To tension a rubber track, an idler wheel slides along inside a channel beam, and this part carries it. With the M20 axle as datum, the channel is 102 mm wide inside and its roof lies 42 mm above. The idler has a radius of 94 mm and is 90 mm wide over hub and spacers. A lug 30 mm wide and 8 mm thick, its near face 285 mm from the axle, stands up through the roof and is moved by the tension screw, 16 mm in or 42 mm out. The track can pull the idler inward with 3.1 kN; once set, the axle nut clamps everything with about 20 kN. Mud gets in. The yearly need is 1,200.

The wheel needs a leg on each side and a tongue that reaches the screw, so I fold one 5 mm S235 blank into a fork. The legs stand 100.8 mm apart outside. That leaves 0.6 mm a side in the channel for folding errors and coating. Inside they leave 0.4 mm a side over the wheel, which the axle nut draws up.

With 20 kN of clamping and a friction of 0.15 on two faces, the joint holds 6 kN against the track's 3.1 kN. The tongue and screw therefore set the position, and the clamped axle keeps it.

The web between the legs starts 100 mm from the axle, beyond the idler's 94 mm radius, and runs 0.5 mm under the roof. Behind it the blank tapers to a 40 mm tongue, 301 mm long from the axle, to which the lug is welded. The axle holes are 20.3 mm.

CAD program (FreeCAD, mm):

```python
"""Idler fork. The axle is X; the tongue points to -Y."""

import FreeCAD as App
import Part
from FreeCAD import Vector

SIDES = (-1, 1)  # the legs at -X and +X
PIN_PLAY = 0.3  # of a pin in a cut hole
TRACK_T = 24
IDLER_Y = 505
IDLER_R = 94
IDLER_Z = TRACK_T + IDLER_R
AXLE_D = 20
BEAM_W = 110
BEAM_T = 4
BEAM_TOP = 164
FORK_T, FORK_PLAY, FORK_DROP = 5, 0.6, 0.5
FORK_W, FORK_TOP = BEAM_W - 2 * BEAM_T - 2 * FORK_PLAY, BEAM_TOP - BEAM_T - FORK_DROP
FORK_LUG_Y = 212

height, half = FORK_TOP - IDLER_Z, FORK_W / 2
web, tongue = (IDLER_R + 6, IDLER_R + 66), IDLER_Y - FORK_LUG_Y + 8


def rounded_block(x, z, r):
    """Block over the length of the web, from -x to x and from -12 up to z, with its long top edges rounded."""
    block = Part.makeBox(2 * x, web[1] - web[0], z + 12, Vector(-x, -web[1], -12))
    edges = [e for e in block.Edges
             if abs(e.CenterOfMass.z - z) < 0.01 and abs(abs(e.CenterOfMass.x) - x) < 0.01]
    return block.makeFillet(r, edges)


# The web with its two flanges, bent with an inner radius of FORK_T
channel = rounded_block(half, height, 2 * FORK_T).cut(rounded_block(half - FORK_T, height - FORK_T, FORK_T))

right = [(half - 12, web[1]), (20, web[1] + 30), (20, tongue)]
outline = right + [(-x, y) for x, y in reversed(right)]
points = [Vector(x, -y, height) for x, y in outline]
plate = Part.Face(Part.makePolygon(points + points[:1])).extrude(Vector(0, 0, -FORK_T))

legs = []
for s in SIDES:
    x = s * half
    sides = Part.makePolygon([
        Vector(x, 0, 24),
        Vector(x, -web[1], 24),
        Vector(x, -web[1], -12),
        Vector(x, -web[0], -24),
        Vector(x, 0, -24),
    ])
    end = Part.Arc(Vector(x, 0, -24), Vector(x, 24, 0), Vector(x, 0, 24)).toShape()
    profile = Part.Face(Part.Wire(sides.Edges + [end]))
    legs.append(profile.extrude(Vector(-s * FORK_T, 0, 0)))

fork = channel.multiFuse([plate] + legs)
axle_hole = Part.makeCylinder((AXLE_D + PIN_PLAY) / 2, FORK_W + 2, Vector(-half - 1, 0, 0), Vector(1, 0, 0))
result = fork.cut(axle_hole).removeSplitter()
Part.show(result)
```
